The arm turns a front wheel's knuckle when the tie rod pushes or pulls it. Dimensions run from the upper ball joint's axis, x outboard and y ahead: the arm lies under a flat shelf that spans x −20 to 14 and reaches back to y −62, with two M8 threads at (4, −28) and (4, −51), beside an upright face at x 14; the joint's stud comes down through the shelf at the datum and must stay clear. At (−14, −104) the tie rod's M10 stud comes up from below, its ball 20 mm under its shoulder, with a force of up to 2.3 kN across the vehicle; the same piece should serve left and right, 100 in all each year.

I use a flat arm, since a flat piece turned over serves the other side. It is cut from 10 mm S355 by laser, and its three holes are then drilled in a jig: 10.2 mm for the tie rod and two of 8.5 mm for the M8 screws.

At the rear screw the moment is 2300 N × 53 mm = 122 N·m. The 34 mm wide section, less its hole, has 1.38 cm³ and sees 88 MPa. The ball hangs 25 mm below mid-thickness and adds about 60 MPa of shear from twist.

Two screws only 23 mm apart resist turning poorly. The arm's straight outboard edge therefore bears on the upright for about 40 mm. Its front edge stops at y −16, clear of the ball joint's stud.

The part in OpenSCAD (millimetres):

```openscad
// Steering arm. Its straight edge bears on the knuckle's upright.

$fn = 96;

UPRIGHT_IN = 14;
LUG_TIP = -20;
LUG_HALF = 16;
SHELF_BACK = -62;
ARM_TIP = [-14, -104];
ARM_T = 10;
ARM_SCREWS = [[4, -28], [4, -51]];
eps = 0.01;

function unit(v) = v / norm(v);

// The arc of radius r that rounds corner p between its neighbours a and b.
function corner(a, p, b, r) =
    let (
        u = unit(a - p),
        v = unit(b - p),
        angle = acos(u * v),
        centre = p + unit(u + v) * r / sin(angle / 2),
        from = p + u * r / tan(angle / 2) - centre,
        start = atan2(from[1], from[0]),
        sweep = sign(cross(v, u)) * (180 - angle),
        steps = max(2, ceil($fn * abs(sweep) / 360))
    )
    [for (i = [0 : steps]) centre + r * [cos(start + sweep * i / steps), sin(start + sweep * i / steps)]];

// A closed outline through (x, y, corner radius).
module outline(points) {
    n = len(points);
    xy = [for (p = points) [p[0], p[1]]];
    polygon([
        for (i = [0 : n - 1])
            each corner(xy[(i + n - 1) % n], xy[i], xy[(i + 1) % n], points[i][2])
    ]);
}

module prism(points, low, high) {
    translate([0, 0, low])
        linear_extrude(high - low)
            outline(points);
}

module holes(d, low, high, centres) {
    for (c = centres)
        translate([c[0], c[1], low - eps])
            cylinder(d = d, h = high - low + 2 * eps);
}

x = ARM_TIP[0];
y = ARM_TIP[1];

difference() {
    prism([
        [UPRIGHT_IN, -LUG_HALF, 2],
        [LUG_TIP, -LUG_HALF, 4],
        [LUG_TIP, SHELF_BACK + 6, 20],
        [x - 17, y - 8, 13],
        [x + 9, y - 19, 13],
        [UPRIGHT_IN, SHELF_BACK, 20]
    ], 0, ARM_T);
    holes(10.2, 0, ARM_T, [ARM_TIP]);
    holes(8.5, 0, ARM_T, ARM_SCREWS);
}
```
